- Carries a machine's electrics, about 2.6 kg, mounted on the bench, fitted from below and then wired from above. One per machine, 200 a year.
- Datum: x from the centre, y rearward from the bridge's front, z from the bench.
- Hangs under cross bars at z 34.5, with M4 threads at (±195,-387) and (±140,20).
- Must pass between feet 76 across at (±250,-372) and (±180,110).
- Lies in an opening of the floor sheet, z 33 to 34.5, which follows the tray's outline 1 mm outside it.
- Units stand on top, fixed at: 36 V supply, 50 x 150 about (-156,-140), M4; 24 V supply, 62 x 74 about (-166,-322), M3; controller, 100 x 182 about (0,-130); drivers at x 100, 140, 180, y -222 and -110; valve at (117.5,-54) and (152.5,-54); board at (134,-304), (204,-249), (64,-249), (196,-359), (72,-359).
- Controller, drivers, valve and board are screwed from above. The supplies have threads in their bases, and each is earthed by a wire of its own. The tray needs an earth path through their cases.

Everything is mounted before the tray goes in, so it has to be stiff in the hand and pass between the feet. I use one flat aluminium plate, 3 mm thick, with no bends. Over the 407 mm between its screw rows, the 26 N of units bends it by about 0.34 mm. At half the thickness it would be eight times as much.

The outline is 430 wide in the middle. It draws in to 418 at the front, 3 mm clear of the front feet, and in steps to 260 at the rear feet.

Units that are screwed from above get 4.2 mm holes for pressed-in M3 nuts or standoffs, so no loose nut is needed under the floor. The supplies get plain 4.5 and 3.4 mm holes and are screwed from below.

Laser cutting alone makes the tray. It stays bare, so that the supplies' cases touch metal and earth it.

The part in FreeCAD (millimetres):

```python
"""Tray."""

import FreeCAD as App
import Part
from FreeCAD import Vector

T = 1.5  # sheet of the covers
BASE_Z = 33  # underside of shell and floor
FLOOR_Z = BASE_Z + T
CROSS_Y = (-387, 20, 110)
FLOOR_CROSS_X = 195
TRAY_T = 3
TRAY_REAR_X = 140
TRAY_EDGE = [(209, -392), (209, -355), (215, -345), (215, -28), (155, -28), (155, 60), (130, 85), (130, 109)]  # its right half, clear of the feet
TRAY_SCREWS = [(s * x, y) for s in (-1, 1) for x, y in zip((FLOOR_CROSS_X, TRAY_REAR_X), CROSS_Y)]
MOTOR_SUPPLY_AT = (-156, -140)
MOTOR_SUPPLY_HOLES = (150, 50)
LOGIC_SUPPLY_AT = (-166, -322)
LOGIC_SUPPLY_HOLES = (74, 62)
CONTROLLER_AT = (0, -130)
CONTROLLER_HOLES = (100, 182)
DRIVER_X = (100, 140, 180)
DRIVER_Y = -166
DRIVER_HOLES = 112
VALVE_AT, VALVE_HOLES = (135, -45), [(-17.5, -9), (17.5, -9)]
BOARD_AT = (134, -304)
BOARD_HOLES = [(0, 0), *[(s * x, y) for s in (-1, 1) for x, y in ((70, 55), (62, -55))]]
CLEAR = {3: 3.4, 4: 4.5, 5: 5.5, 6: 6.6, 8: 9, 10: 11}
CLINCH = {3: (4.2, 6.3, 1.5), 4: (5.4, 7.9, 2)}  # hole, body, height


def grid(dx, dy, x=0, y=0):
    return [(x + sx * dx / 2, y + sy * dy / 2) for sx in (-1, 1) for sy in (-1, 1)]


def drill(points, d):
    return [Part.makeCylinder(d / 2, TRAY_T + 2, Vector(x, y, FLOOR_Z - TRAY_T - 1)) for x, y in points]


MOTOR_SUPPLY_SPOTS = grid(*MOTOR_SUPPLY_HOLES[::-1], *MOTOR_SUPPLY_AT)
LOGIC_SUPPLY_SPOTS = grid(*LOGIC_SUPPLY_HOLES[::-1], *LOGIC_SUPPLY_AT)
UNIT_SPOTS = [(x, DRIVER_Y + s * DRIVER_HOLES / 2) for x in DRIVER_X for s in (-1, 1)] + grid(*CONTROLLER_HOLES, *CONTROLLER_AT)
VALVE_SPOTS = [(VALVE_AT[0] + x, VALVE_AT[1] + y) for x, y in VALVE_HOLES]
BOARD_SPOTS = [(BOARD_AT[0] + x, BOARD_AT[1] + y) for x, y in BOARD_HOLES]

outline = [Vector(x, y, FLOOR_Z) for x, y in TRAY_EDGE + [(-x, y) for x, y in reversed(TRAY_EDGE)]]
tray = Part.Face(Part.makePolygon(outline + outline[:1])).extrude(Vector(0, 0, -TRAY_T))
corners = [e for e in tray.Edges if abs(e.CenterOfMass.z - (FLOOR_Z - TRAY_T / 2)) < 0.1]
tray = tray.makeFillet(4, corners)

holes = drill(TRAY_SCREWS + MOTOR_SUPPLY_SPOTS, CLEAR[4])
holes += drill(LOGIC_SUPPLY_SPOTS, CLEAR[3])
holes += drill(UNIT_SPOTS + VALVE_SPOTS + BOARD_SPOTS, CLINCH[3][0])

result = tray.cut(holes)
Part.show(result)
```
